- Drives a crawler's rubber track.
- Datum: the axle, at the track's middle plane.
- Track: 72 mm pitch, twelve pitches to a turn, cord at 137.5 mm radius, inner face at 125 mm. Teeth enter windows 24 mm wide between rigid steel bars. At the inner face these bars are 23 mm long, at 141 mm radius 32 mm. Guide horns stand 25 mm apart beside them.
- Hub reducer: case 139.75 mm across, with a 180 mm flange whose outboard face lies 10 mm inboard of the datum. It has eight M10 threads on a 160 mm circle.
- It has to come off outboard, with the reducer left in place.
- Load: 551 N m at most, 4 kN at the cord.
- Grit between teeth and bars.
- 200 a year.

Strength is no problem. Even with all 4 kN on the tip of one tooth, 15 mm above its root, a 20 × 38 mm section sees about 12 MPa. Wear in grit decides, so I cut the ring from quenched and tempered 42CrMo4 plate by laser and induction-harden the teeth.

The plate is 20 mm thick. That leaves 2 mm on either side in the track's windows and lets the sprocket lie flat on the flange, centred on the track.

The twelve teeth are 38 mm wide at the root and 36 at the tip, which leaves 2 to 3 mm to the bar on either side for dirt and a stretched track. Between them the rim follows the track's inner face at 125 mm radius. The tips reach 140 mm.

A 140 mm bore centres the ring on the reducer's case, with a 1 mm chamfer on the inboard side to start it. The play there is only 0.25 mm, too little for a laser cut through 20 mm plate. So the laser leaves the bore at 137 mm, and after hardening it is turned to 140 mm, +0.1/0, together with its chamfer. Eight 11 mm holes take the screws from outboard.

The model, in CadQuery:

```python
"""Sprocket."""

import math
import cadquery as cq

TEETH = 12
CORD_R = 137.5
LAND_H = -12.5  # the inner face, on which the wheels run
WHEEL_R = CORD_R + LAND_H
LEAD_IN = 1
TIP_R, TOOTH_T, TOOTH_TIP, TOOTH_ROOT, TOOTH_FILLET = 140, 20, 36, 38, 3
SPROCKET_BORE, SPROCKET_PCD, SPROCKET_SCREWS = 140, 160, 8
CLEAR = {6: 6.6, 8: 9, 10: 11, 12: 13.5}


def turned(x, y, angle):
    a = math.radians(angle)
    return x * math.cos(a) - y * math.sin(a), x * math.sin(a) + y * math.cos(a)


def sprocket_outline():
    """The first tooth stands on +y."""
    root, tip = math.sqrt(WHEEL_R ** 2 - TOOTH_ROOT ** 2 / 4), math.sqrt(TIP_R ** 2 - TOOTH_TIP ** 2 / 4)
    pitch = 360 / TEETH
    outline = cq.Workplane("XY").moveTo(TOOTH_ROOT / 2, root)
    for k in range(TEETH):
        a = k * pitch
        outline = (
            outline
            .lineTo(*turned(TOOTH_TIP / 2, tip, a))
            .threePointArc(turned(0, TIP_R, a), turned(-TOOTH_TIP / 2, tip, a))
            .lineTo(*turned(-TOOTH_ROOT / 2, root, a))
            .threePointArc(turned(0, WHEEL_R, a + pitch / 2), turned(TOOTH_ROOT / 2, root, a + pitch))
        )
    return outline.close()


sprocket = (
    sprocket_outline()
    .extrude(TOOTH_T / 2, both=True)
    .edges("|Z").fillet(TOOTH_FILLET)
    .faces(">Z").workplane(origin=(0, 0, 0))
    .hole(SPROCKET_BORE)
)
sprocket = (
    sprocket
    .edges(cq.selectors.NearestToPointSelector((0, 0, -TOOTH_T / 2)))
    .chamfer(LEAD_IN)
    .faces(">Z").workplane(origin=(0, 0, 0))
    .polarArray(SPROCKET_PCD / 2, 0, 360, SPROCKET_SCREWS)
    .hole(CLEAR[10])
)

result = sprocket
```
